The face half of a small robot's head, 20,000 a year, stands on a round neck 18 mm across, whose top centre is the datum; the neck has two sockets 4.5 mm across and 1.9 mm deep at ±5.2 mm, with 2 mm screws coming up through them. The rear half meets it in a plane 4.5 mm behind the datum, with 2 mm screws at ±8.2 mm, 20.8 mm up, and ear caps 11 mm across, each with a central 2 mm screw, sit 12.9 mm out, 12.1 mm up and 2 mm forward. Inside, a lamp board with its front 12 mm forward has screws at ±6.2 mm, 6.1 mm up, and six lamps at 0 and ±5.5 mm, 10.3 and 15.5 mm up, which shine through a tinted visor, glued on, with two 1.6 mm pegs on the middle line, 6.7 and 19.1 mm up. An infrared receiver, 6.4 mm wide and 5.6 mm from front to back, is stuck on the crown 8.5 mm forward and 26 mm up, and its lead runs back from there; the robot often topples, and the head should look like gold metal.

The face is curved, thin and full of bosses, so it is injection moulded in ABS, which takes paint well and survives knocks. The wall is 1.8 mm.

The head is widest at the joint with the rear half, so the shell and its inner bosses draw straight out of the mould there. Only the two ear seats and the neck seat lie across that direction; they need three slides.

- A 3 mm floor rests on the neck. Two 4.2 mm spigots enter the sockets with 0.15 mm a side, so the head is located before its screws are driven.
- The screw bosses for rear half and lamp board run into the wall, so they do not stand free. Solid blocks as wide as the bosses would join them to it more simply, but at about 4 to 5 mm thick, behind a 1.8 mm wall, they would leave sink marks, which gold paint shows up. The rear half's bosses touch the side wall at the joint and sink into it further forward, so they need no block; the lamp board's are braced from the floor by ribs 1.1 mm thick at the wall. Round bosses 4 mm thick would leave marks too if they were solid beyond their screws: the pilot holes therefore narrow on to the wall's inner face, which leaves 1.2 to 1.4 mm round them. The bosses still touch the wall, so the first mouldings must be looked over for sinks there. The core pins for the rear half's holes are slender, 1.7 mm thick and about 18 mm long, so the gate must not send the plastic against their sides, and the first mouldings must show these holes straight.
- The visor's recess is 0.6 mm deep and leaves 1.2 mm of wall. Six 3.4 mm holes pass the lamps' light, and two small ones locate the visor.
- A shallow channel runs over brow and crown, and the infrared receiver sits in it.

CAD program (build123d, mm):

```python
"""Head front, seen from the front: x across, y up, z forward.
The brief's datum, the centre of the neck's top, is at (0, 86.5, 0)."""

import functools
import math
from build123d import *

PILOT_D = 1.6
NECK_D = 18
NECK_TOP = 86.5
HEAD_WALL, HEAD_SEAM = 1.8, -4.5
HEAD_ROWS = [  # height, half width, front, back
    (84, 17.4, 23.5, -17), (89, 15.2, 22.8, -16.4), (94, 13.9, 22.6, -15.8), (99, 13.6, 22.4, -15.1),
    (104, 13.1, 21.3, -14.3), (108, 12, 19.2, -13.3), (112, 9.3, 15.5, -11.2), (115, 6, 11, -8.6),
]
HEAD_LOW, HEAD_TOP, HEAD_STRIP = 86, 113.5, 4.6
HEAD_SCREWS = [(-8.2, 107.3), (8.2, 107.3)]
FLOOR_SCREWS, FLOOR_T, SPIGOT_D, SPIGOT_H = [(-5.2, 0), (5.2, 0)], 3, 4.2, 1.9  # the head's floor on the neck
EAR_AT = (98.6, 2)
EAR_SEAT = 12.9
EAR_D = 11
EAR_BOSS = 2
CHANNEL_HALF, CHANNEL_LOW, CHANNEL_DEPTH = 4.8, 107, 0.6  # runs over brow and crown
VISOR_BAND = [(4.8, 91.3), (15, 96.5), (15, 103.3), (4.8, 107.6)]
VISOR_END = 9
CROWN_SLOPE = 2
VISOR_PEGS = [(0, 93.2), (0, 105.6)]
LEDS = [(x, y) for x in (-5.5, 0, 5.5) for y in (96.8, 102)]
LED_BOARD = (17.6, 90, 104.6, 12)  # width, lower and upper edge, depth of its front
LED_SCREWS = [(-6.2, 92.6), (6.2, 92.6)]


def both(half):
    """The outline whose right half is given, from below upward."""
    return [*half, *((-x, y) for x, y in reversed(half))]


def shrunk(outline, by):
    """An anticlockwise outline with each side moved inward."""
    corners = []
    for before, here, after in zip([outline[-1], *outline], outline, [*outline[1:], outline[0]]):
        a, b = (Vector(here) - Vector(before)).normalized(), (Vector(after) - Vector(here)).normalized()
        reach = by / (1 + a.dot(b))
        corners.append((here[0] - (a.Y + b.Y) * reach, here[1] + (a.X + b.X) * reach))
    return corners


def between(low, z0, high, z1):
    """The solid from one outline at z0 to another at z1."""
    return Solid.make_loft([Wire.make_polygon([(x, y, z) for x, y in outline]) for outline, z in ((low, z0), (high, z1))], ruled=True)


def drafted(outline, z0, z1, draft, inset=0.0):
    """A prism that narrows by its draft from z0 to z1, with its sides moved in by inset."""
    inset /= math.cos(math.radians(draft))
    return between(shrunk(outline, inset), z0, shrunk(outline, inset + abs(z1 - z0) * math.tan(math.radians(draft))), z1)


def oblong(x0, x1, y0, y1):
    return [(x0, y0), (x1, y0), (x1, y1), (x0, y1)]


def post(at, d, z0, z1, draft=0.5):
    """A round boss or core pin, d across at z1 and wider toward z0."""
    grow = abs(z1 - z0) * math.tan(math.radians(draft))
    return Solid.make_cone(d / 2 + grow, d / 2, abs(z1 - z0), Plane((*at, z0), z_dir=(0, 0, z1 - z0)))


def across(profile, half=60):
    """A side view, given as (y, z), drawn out along x."""
    return Solid.extrude(Face(Wire.make_polygon([(-half, y, z) for y, z in profile])), (2 * half, 0, 0))


def head_section(row, inset):
    """The head's outline at one height: a flat strip in front and behind, and cheeks that are widest at the seam."""
    y, half, front, back = row[0], row[1] - inset, row[2] - inset, row[3] + inset
    strip = HEAD_STRIP * (row[1] / HEAD_ROWS[3][1]) ** 0.5 - inset * 0.3
    edges = [Edge.make_line((-strip, y, z), (strip, y, z)) for z in (front, back)]
    for s in (-1, 1):
        for z, full in ((front, 0.72), (back, 0.6)):
            depth = z - HEAD_SEAM
            edges.append(Edge.make_bezier((s * half, y, HEAD_SEAM), (s * (half - 0.03 * abs(depth) * full), y, HEAD_SEAM + depth * full),
                                          (s * (strip + (half - strip) * 0.6), y, HEAD_SEAM + depth * 0.87), (s * strip, y, z)))
    return Wire(edges)


@functools.cache
def head_body(inset=0.0):
    """The head's form, seen from the front; with an inset, the room inside it, open below."""
    steep = (1.05, 1.05, 1, 1, 1.05, 1.1, 1.25, 1.4)
    form = Solid.make_loft([head_section(row, inset * k) for row, k in zip(HEAD_ROWS, steep)])
    top, low = HEAD_TOP - inset, HEAD_LOW - (inset > 0)
    return form & across([(low, HEAD_SEAM), (low + 0.6, 30), (top - (30 - HEAD_SEAM) * math.tan(math.radians(CROWN_SLOPE)), 30), (top, HEAD_SEAM), (top - 1, -25), (low + 0.4, -25)])


def head_half(way):
    return Pos(0, 100, HEAD_SEAM + way * 20) * Box(60, 60, 40, mode=Mode.PRIVATE)


def visor_band(grow=0.0):
    return drafted(both(VISOR_BAND), VISOR_END - grow, 30, 0, -grow)


def crown_channel():
    return drafted(oblong(-CHANNEL_HALF, CHANNEL_HALF, CHANNEL_LOW, HEAD_TOP + 2), -20, 30, 0) - head_body(CHANNEL_DEPTH)


def ear_cores():
    """Seats for the ears, each round a boss with a pilot hole."""
    cores = []
    for s in (-1, 1):
        seat = Plane((s * EAR_SEAT, *EAR_AT), z_dir=(s, 0, 0))
        cores.append(Solid.make_cylinder(EAR_D / 2 + 0.2, 4, seat) - Solid.make_cylinder(2.2, EAR_BOSS, seat) + Solid.make_cylinder(PILOT_D / 2, 7, seat.offset(-4)))
    return cores


def upright(at, d, low, top):
    """A round form of the head that stands along the neck's axis."""
    return Solid.make_cylinder(d / 2, top - low, Plane((at[0], low, at[1]), z_dir=(0, 1, 0)))


def floor_pins():
    return [upright(at, PILOT_D, NECK_TOP - SPIGOT_H, NECK_TOP + FLOOR_T + 0.2) for at in FLOOR_SCREWS]


def pilot(at, mouth, depth):
    """A screw's pilot hole, PILOT_D across at that depth; it narrows on to the wall's inner face."""
    beyond = 16  # past the wall everywhere; the room inside the head cuts it off
    tip = PILOT_D - 2 * beyond * math.tan(math.radians(0.5))
    return post(at, tip, mouth, mouth + depth + beyond) & head_body(HEAD_WALL)


middle = head_body(HEAD_WALL / 2)
with BuildPart() as head:
    add(head_body() - head_body(HEAD_WALL))
    for at in HEAD_SCREWS:  # bosses that run into the side wall
        add(post(at, 4, 22, HEAD_SEAM) & middle)
    for x, y in LED_SCREWS:  # bosses with a rib from the floor, 1.1 thick at the wall
        add((post((x, y), 4, 24, LED_BOARD[3]) + drafted(oblong(x - 0.6, x + 0.6, NECK_TOP + 1, y), 24, LED_BOARD[3], 0.6)) & middle)
    floor = NECK_TOP + FLOOR_T
    add(head_body() & across([(HEAD_LOW - 1, HEAD_SEAM), (HEAD_LOW - 1, 30), (floor + 0.4, 30), (floor - 0.1, HEAD_SEAM)]))
    add(upright((0, 0), NECK_D + 0.6, HEAD_LOW - 1, NECK_TOP), mode=Mode.SUBTRACT)  # its seat on the neck
    for at in FLOOR_SCREWS:
        add(upright(at, SPIGOT_D, NECK_TOP - SPIGOT_H, NECK_TOP))
    for s in (-1, 1):  # pads for the ears' screws
        add(drafted(oblong(s * 11.4 - 1.5, s * 11.4 + 1.5, EAR_AT[0] - 2.2, EAR_AT[0] + 2.2), 20, HEAD_SEAM + 2.5, 0.6) & middle)
        add(Solid.make_cylinder(2.2, EAR_BOSS + 1, Plane((s * (EAR_SEAT - 1), *EAR_AT), z_dir=(s, 0, 0))))
    add(head_half(1), mode=Mode.INTERSECT)
    add(visor_band(0.2) - head_body(0.6), mode=Mode.SUBTRACT)
    add(crown_channel(), mode=Mode.SUBTRACT)
    add(drafted(oblong(-0.2, 0.2, VISOR_BAND[-1][1] + 0.5, HEAD_TOP), 13, 30, 0) - head_body(CHANNEL_DEPTH + 0.25), mode=Mode.SUBTRACT)  # a seam up the brow
    for at in LEDS:
        add(Solid.make_cylinder(1.7, 12, Plane((*at, 14))), mode=Mode.SUBTRACT)
    for at in VISOR_PEGS:
        add(Solid.make_cylinder(0.9, 12, Plane((*at, 14))), mode=Mode.SUBTRACT)
    for at in HEAD_SCREWS:
        add(pilot(at, HEAD_SEAM, 6), mode=Mode.SUBTRACT)
    for at in LED_SCREWS:
        add(pilot(at, LED_BOARD[3], 4.6), mode=Mode.SUBTRACT)
    for core in (*ear_cores(), *floor_pins()):
        add(core, mode=Mode.SUBTRACT)

result = head.part
```
